A packing robot's arm swings in front of a fixed base plate. One post on that plate carries the rubber buffer that stops the arm, and also the fixed end of a levelling rod.

Distances count forward from the plate's front face.
- Plate: 25 mm thick, with a 35 mm H7 through hole; its back is accessible.
- Buffer: a ring of 40 mm bore and 38 mm length, lying against the plate. It must not creep off.
- The arm passes from 13 to 38 mm and strikes the buffer there, with up to 20 kN sideways in a rare overrun.
- Rod end: ball 14 mm wide, 10 mm bore, axis of the rod at 84 mm, with a 4 mm hardened washer between ball and post. In work it loads the post with up to 0.5 kN.
- Food cell, wiped down.
- 60 a year.

One turned piece does both jobs, in 303 stainless because it is wiped down and has two threads to cut.

The spigot is 34.98 mm across and 24 long, 1 mm short of the plate's thickness, so a screw and washer behind clamp the plate and do not bottom on the post. The buffer's seat is 41 mm, which stretches the 40 mm bore. A 47 mm head starts at 38 mm, just in front of the arm's path, and keeps the ring on.

From there a 28 mm neck runs out to 73 mm. Washer and half the ball add 4 + 7 and put the rod at 84. An M12 thread in the spigot and an M10 in the nose are both 24 mm deep.

The overrun bends the spigot by 20 kN × 25.5 mm = 510 N m. Over 4150 mm³ that is 123 MPa, below yield. The rod's own load during an overrun is not worked out, so the post is inspected after one.

The model, in CadQuery:

```python
"""Anchor post."""

import cadquery as cq

PITCH = {3: 0.5, 4: 0.7, 5: 0.8, 6: 1, 8: 1.25, 10: 1.5, 12: 1.75, 16: 2}
CORE = {3: 2.5, 4: 3.3, 5: 4.2, 6: 5, 8: 6.8, 10: 8.5, 12: 10.2}
LEAD = 0.5  # lead-in chamfer of seats and spigots
PLAY = 0.02  # a spigot under its H7 seat
BALL_WASHER = (10.5, 25, 4)  # hardened, under each rod end's ball
BASE_Y = 38
POST_SPIGOT, POST_SPIGOT_L, POST_D, POST_HEAD, POST_HEAD_T, POST_THREAD, ANCHOR_D = 35, 24, 41, 47, 3, 24, 28
BUFFER_L = BASE_Y  # to the upper arms' front, so that the posts' heads lie outside their plane
EYE_T = 50
ELBOW_GAP, CRANK_GAP = 4, 3
CRANK_BOSS_L = 68
BALL_W = 14
CRANK_Y = -ELBOW_GAP - EYE_T - CRANK_GAP - CRANK_BOSS_L / 2
BALL_OUT = BALL_WASHER[2] + BALL_W / 2
HIGH_ROD_Y = CRANK_Y + CRANK_BOSS_L / 2 + BALL_OUT
ANCHOR_L = BASE_Y - HIGH_ROD_Y - BALL_OUT


def mouth(point, normal=(0, 0, 1)):
    """A place on a face, with z out of the material."""
    return cq.Plane(origin=point, xDir=(1, 0, 0), normal=normal)


def drilled(plane, d, deep):
    return cq.Workplane(plane).circle(d / 2).extrude(-deep)


def tapped(plane, d, deep):
    """A blind thread, with its core drilled three pitches deeper."""
    return drilled(plane, d, deep).union(drilled(plane, CORE[d], deep + 3 * PITCH[d]))


def post_section():
    """Spigot, the buffer's seat, and the head's rim."""
    r, head, top = (POST_SPIGOT - PLAY) / 2, POST_HEAD / 2, BUFFER_L + POST_HEAD_T
    return [(0, -POST_SPIGOT_L), (r - LEAD, -POST_SPIGOT_L), (r, LEAD - POST_SPIGOT_L), (r, 0), (POST_D / 2 - LEAD, 0), (POST_D / 2, LEAD), (POST_D / 2, BUFFER_L), (head, BUFFER_L), (head, top - 1), (head - 1, top)]


def anchor_post_section():
    r = ANCHOR_D / 2
    return post_section() + [(r, BUFFER_L + POST_HEAD_T), (r, ANCHOR_L - 1), (r - 1, ANCHOR_L), (0, ANCHOR_L)]


result = (
    cq.Workplane("XZ")
    .polyline(anchor_post_section())
    .close()
    .revolve(360, (0, 0, 0), (0, 1, 0))
    .cut(tapped(mouth((0, 0, -POST_SPIGOT_L), (0, 0, -1)), 12, POST_THREAD))
    .cut(tapped(mouth((0, 0, ANCHOR_L)), 10, POST_THREAD))
)
```
